- Job: back the glued butt seam between the left and right shells of a drone's pod, along the crown between two hatch openings.
- Datum: x forward, y left from the seam, z up from the ground.
- Shells: ASA, 1.4 mm thick. Their inner face at the seam lies at z = 291.4, 292.2, 292.6 and 292.4 mm at x = 54, 90, 130 and 154, and falls about 0.3 mm by y = ±10.
- Openings: the rear one ends at x = 60, the front one begins at x = 160. The hatch that closes the rear one is 1.4 mm thick and flush with the shells.
- A 10 mm cable hole in the left shell is centred at x = 94, y = 16.
- A frame crosses at x = 108 to 112 and can be notched.
- Load: handling and air loads that try to open the seam.
- Outdoors, dry. 200 a year.

The seam is only 1.4 mm thick, too little for a butt joint, so the strip laps both shells. It is ASA like the shells, which lets one epoxy suit both faces and keeps expansion equal.

The width is 20 mm, a 10 mm lap on each side. That stops 1 mm short of the cable hole, whose edge is at y = 11. At 0.8 mm thick the strip follows the crown easily and needs only a shallow notch in the frame.

It runs from x = 54 to 154. The front end stays about 6 mm behind the front opening, and the rear end reaches 6 mm into the other one. There it lies 0.2 to 0.5 mm under the closed hatch, so that end must be kept free of glue.

The crown rises and falls by little more than 1 mm, so a laser-cut blank with slight hot bends of 150 mm radius is enough. No forming tool is needed. Glue fills the gap to the shells, 0.2 to 0.3 mm at the strip's edges and 0.5 to 0.6 mm at the seam.

The part in CadQuery (millimetres):

```python
"""Front crown strip."""

from math import atan2, cos, sin, tan
import cadquery as cq

POD_STRIP, STRIP_BEND = (20, 0.8), 150  # laps both shells by 10; the radius to which it is bent at each station
STRIP_LINE = ((54, 290.5), (90, 291.3), (130, 291.7), (154, 291.5))  # the corners of the strip's middle line, as (x, z)


def strip_side(offset):
    """The ends of the straight runs of the bent strip, offset from its middle line."""
    slopes = [atan2(z1 - z0, x1 - x0) for (x0, z0), (x1, z1) in zip(STRIP_LINE, STRIP_LINE[1:])]
    trims = [0, *(STRIP_BEND * tan(abs(b - a) / 2) for a, b in zip(slopes, slopes[1:])), 0]
    points = []
    for (x0, z0), (x1, z1), a, t0, t1 in zip(STRIP_LINE, STRIP_LINE[1:], slopes, trims, trims[1:]):
        points.append((x0 + t0 * cos(a) - offset * sin(a), z0 + t0 * sin(a) + offset * cos(a)))
        points.append((x1 - t1 * cos(a) - offset * sin(a), z1 - t1 * sin(a) + offset * cos(a)))
    return points


top = strip_side(POD_STRIP[1] / 2)
bottom = strip_side(-POD_STRIP[1] / 2)[::-1]

backing = (
    cq.Workplane("XZ")
    .moveTo(*top[0])
    .lineTo(*top[1])
    .tangentArcPoint(top[2], relative=False)
    .lineTo(*top[3])
    .tangentArcPoint(top[4], relative=False)
    .lineTo(*top[5])
    .lineTo(*bottom[0])
    .lineTo(*bottom[1])
    .tangentArcPoint(bottom[2], relative=False)
    .lineTo(*bottom[3])
    .tangentArcPoint(bottom[4], relative=False)
    .lineTo(*bottom[5])
    .close()
    .extrude(POD_STRIP[0] / 2, both=True)
)

result = backing
```
